A telescope tube of 454 mm diameter hangs in its rocker by this piece on its left side, 300 a year. From the tube's axis, the rocker's saddle has its face at 243 mm and a dovetail groove with its floor at 255 mm, 111 mm wide there, with 14 degree flanks. An 8 mm pin standing in the groove's rear end, 74 mm from the middle, stops the tube, and a knob screw presses on one flank. The tube, 33 kg, is lowered rear end first, in the dark, and may arrive 9 mm to one side. The shell is only 1.2 mm aluminium, with room for M6 screws from inside at 58 mm each way along the tube and 17.5 degrees each way round it. The drive passes 22 Nm.

Thin sheet needs the load spread, so the hub is a dish of 208 mm diameter that follows the shell's curve. As an A356 sand casting it has 6.5 mm walls, a 6 mm floor, 2 degrees of draft and four 24 mm bosses tapped M6. The screws stand about 90 mm from the centre, so 22 Nm puts only 61 N across each.

The dovetail is milled on a pad: 110 mm wide at the top, which leaves 1 mm of play for the knob to take up, and 140 mm long, so its end meets the pin. The dish stops at 239 mm, 4 mm short of the saddle.

To find the groove in the dark, the nose narrows to 86 mm over its first 30 mm. The groove's mouth is 105 mm, so it enters from 9 mm aside. A 16 degree ramp lowers its tip by 6 mm. Four 5.5 mm holes hold the casting on the mill and later drain it.

The model, in FreeCAD:

```python
"""Drive hub."""

import FreeCAD as App
import Part
from FreeCAD import Vector
from math import radians, tan

PITCH = {3: 0.5, 4: 0.7, 5: 0.8, 6: 1, 8: 1.25, 10: 1.5, 12: 1.75}
CLEAR = {3: 3.4, 4: 4.5, 5: 5.5, 6: 6.6, 8: 9}
DRAFT = 2
TUBE_R = 227
HUB_R = 104
HUB_PARTING = 239
TAIL_W = 110
TAIL_L = 140
TAIL_TOP = 255
TAIL_ANGLE = 14
TAIL_NOSE = 86
TAIL_TAPER = 30
TAIL_DROP = 6
TAIL_RAMP = 16
FLIP = App.Placement(Vector(0, 0, 0), App.Rotation(Vector(1, 0, 0), 180))

HUB_SCREWS = [
    App.Placement(Vector(0, 0, 0), App.Rotation(Vector(0, 1, 0), a))
    * App.Placement(Vector(0, y, TUBE_R), App.Rotation())
    * FLIP
    for a in (-17.5, 17.5)
    for y in (-58, 58)
]


def polygon_face(points):
    return Part.Face(Part.makePolygon(points + points[:1]))


def turned(*corners):
    """Revolves a half section of corners (diameter, z) about Z."""
    face = polygon_face([Vector(d / 2, 0, z) for d, z in corners])
    return face.revolve(Vector(0, 0, 0), Vector(0, 0, 1), 360)


def placed(places, body):
    """A copy of the body at each place."""
    copies = []
    for p in places:
        shape = body.copy()
        shape.Placement = p
        copies.append(shape)
    return copies


def slope(height):
    return height * tan(radians(DRAFT))


def tapped(places, d, depth):
    """A blind thread down from each place; its core is drilled three pitches deeper."""
    core, deep = d - PITCH[d], depth + 3 * PITCH[d]
    return placed(places, turned(
        (0, 0.5), (d, 0.5), (d, -depth), (core, -depth), (core, -deep), (0, -deep - 0.3 * core)
    ))


def hub_dish():
    """A dish with four bosses, which sits on the shell; z counts from the tube's axis."""
    low, floor = 205, HUB_PARTING - 6  # the rim's two horns end in flat feet
    dish = turned(
        (0, HUB_PARTING),
        (2 * HUB_R, HUB_PARTING),
        (2 * (HUB_R - slope(HUB_PARTING - low)), low),
        (2 * HUB_R - 13, low),
        (2 * (HUB_R - 6.5 - slope(floor - low)), floor),
        (0, floor),
    )
    corner = [
        e for e in dish.Edges
        if isinstance(e.Curve, Part.Circle) and abs(e.Curve.Center.z - floor) < 1e-6
    ]
    dish = dish.makeFillet(3, corner)  # between wall and floor
    boss = turned((0, low), (24, low), (24 + 2 * slope(floor - low), floor + 1), (0, floor + 1))
    centres = [p.Base for p in HUB_SCREWS]
    bosses = placed([App.Placement(Vector(c.x, c.y, 0), App.Rotation()) for c in centres], boss)
    tube = Part.makeCylinder(TUBE_R, 3 * HUB_R, Vector(0, -1.5 * HUB_R, 0), Vector(0, 1, 0))
    return dish.fuse(bosses).cut(tube)


def dovetail():
    """A dovetail along y, widest at its top; its nose goes into the saddle first."""
    depth = TAIL_TOP - HUB_PARTING
    root = TAIL_W / 2 - depth * tan(radians(TAIL_ANGLE))
    x, y = TAIL_W / 2, TAIL_L / 2
    section = polygon_face([
        Vector(-root, -y, HUB_PARTING),
        Vector(root, -y, HUB_PARTING),
        Vector(x, -y, TAIL_TOP),
        Vector(-x, -y, TAIL_TOP),
    ]).extrude(Vector(0, TAIL_L, 0))
    outline = polygon_face([
        Vector(-TAIL_NOSE / 2, -y, 0),
        Vector(TAIL_NOSE / 2, -y, 0),
        Vector(x, TAIL_TAPER - y, 0),
        Vector(x, y, 0),
        Vector(-x, y, 0),
        Vector(-x, TAIL_TAPER - y, 0),
    ]).extrude(Vector(0, 0, TAIL_TOP))
    above = Part.makeBox(2 * TAIL_W, 2 * TAIL_L, TAIL_L, Vector(-TAIL_W, -TAIL_L, 0))
    above.Placement = App.Placement(
        Vector(0, -y, TAIL_TOP - TAIL_DROP), App.Rotation(Vector(1, 0, 0), TAIL_RAMP)
    )
    return section.common(outline).cut(above)


# hold the drive hub on the mill, and drain it
fixture_holes = [
    Part.makeCylinder(CLEAR[5] / 2, 8, Vector(x, y, HUB_PARTING + 0.5 - 8))
    for x, y in ((90, 0), (0, 90), (-90, 0), (0, -90))
]

result = (
    hub_dish()
    .fuse(dovetail())
    .cut(tapped(HUB_SCREWS, 6, 13))
    .cut(fixture_holes)
    .removeSplitter()
)
Part.show(result)
```
